Design the gear that drives a 1.8 t carriage along a rack.

- Rack: module 3, 20 degrees, 29 mm wide. Its pitch line is 45 mm from the gearbox shaft's axis.
- Shaft: 40 mm in diameter, pointing down, with its end level with the rack's lower face.
- Key: 12 mm wide, standing 3 mm above the shaft, from 2 to 46 mm above the shaft's end.
- The gear must be locked against sliding down the shaft, and must come off for renewal.
- Torque: 211 N m rated and 529 N m peak, in both directions, at up to 106 rpm.
- The teeth are open to grinding dust and greased by hand.
- Thirty gears are needed a year.

A pitch radius of 45 mm at module 3 fixes 30 teeth, enough to avoid undercut without profile shift. The face is 30 mm, so it covers the 29 mm rack.

The key ends 46 mm up the shaft. A hub 64 mm in diameter and 18 long brings the gear to 48 mm, so the whole key works. At peak torque its side carries 529 / 0.020 = 26 kN over 44 x 3 mm, about 200 MPa. That and the dusty mesh lead me to 42CrMo4 with induction-hardened teeth.

The blank is turned and hobbed, the keyway is broached, and the bore is ground after hardening. Between keyway and tooth root 18 mm of steel remain.

An M8 set screw through the hub, a quarter turn from the keyway and 39 mm from the lower face, holds the gear on the shaft. It sits above the teeth, where a key can reach it, and releases the gear for renewal.

The part in CadQuery (millimetres):

```python
"""Travel pinion."""

import math
import cadquery as cq

KEY = {14: (5, 2.3), 19: (6, 2.8), 22: (6, 2.8), 25: (8, 3.3), 28: (8, 3.3), 40: (12, 3.3)}  # DIN 6885: shaft, key width, depth in the hub
LEAD_IN = 0.5
module, teeth, face, bore, hub, hub_length = 3, 30, 30, 40, 64, 18


def involute(m, z, shift=0, backlash=0.15):
    """Outline of a spur gear, 20 degrees, with a tooth on +x."""
    angle = math.radians(20)
    pitch, base, root = m * z / 2, m * z / 2 * math.cos(angle), m * (z / 2 - 1.25 + shift)
    rolled = lambda r: math.tan(a := math.acos(min(base / r, 1))) - a
    half = lambda r: (math.pi * m / 2 + 2 * m * shift * math.tan(angle) - backlash) / (2 * pitch) + rolled(pitch) - rolled(r)
    low, steps = max(base, root + 0.3 * m), (5 if z < 40 else 2) * (2 if shift else 1)
    flank = [(root, half(low) + 0.2 * m / root), (root + 0.3 * m, half(low))][:1 + (low > root + 0.31 * m)]
    flank += [(r, half(r)) for r in (low + (pitch + m * (1 + shift) - low) * k / steps for k in range(steps + 1))]
    tooth = [(r, -a) for r, a in flank] + flank[::-1]
    return [(r * math.cos(a + 2 * math.pi * k / z), r * math.sin(a + 2 * math.pi * k / z)) for k in range(z) for r, a in tooth]


set_screw = 8
top = face + hub_length
set_screw_z = top - min(hub_length / 2, 20)

# Teeth from z = 0, the hub above them
wheel = (
    cq.Workplane("XY")
    .polyline(involute(module, teeth))
    .close()
    .extrude(face)
    .union(cq.Workplane("XY").circle(hub / 2).extrude(top))
    .cut(cq.Workplane("XY").circle(bore / 2).extrude(top))
    .faces("<Z or >Z")
    .edges("%CIRCLE")
    .chamfer(LEAD_IN)
)

# The keyway of the hub
width, depth = KEY[bore]
keyway = cq.Workplane("XY").box(bore / 2 + depth, width, top, centered=(False, True, False))

screw_hole = (
    cq.Workplane("XZ", origin=(0, hub / 2, set_screw_z))
    .circle(set_screw / 2)
    .extrude(hub / 2)
)

result = wheel.cut(keyway).cut(screw_hole)
```
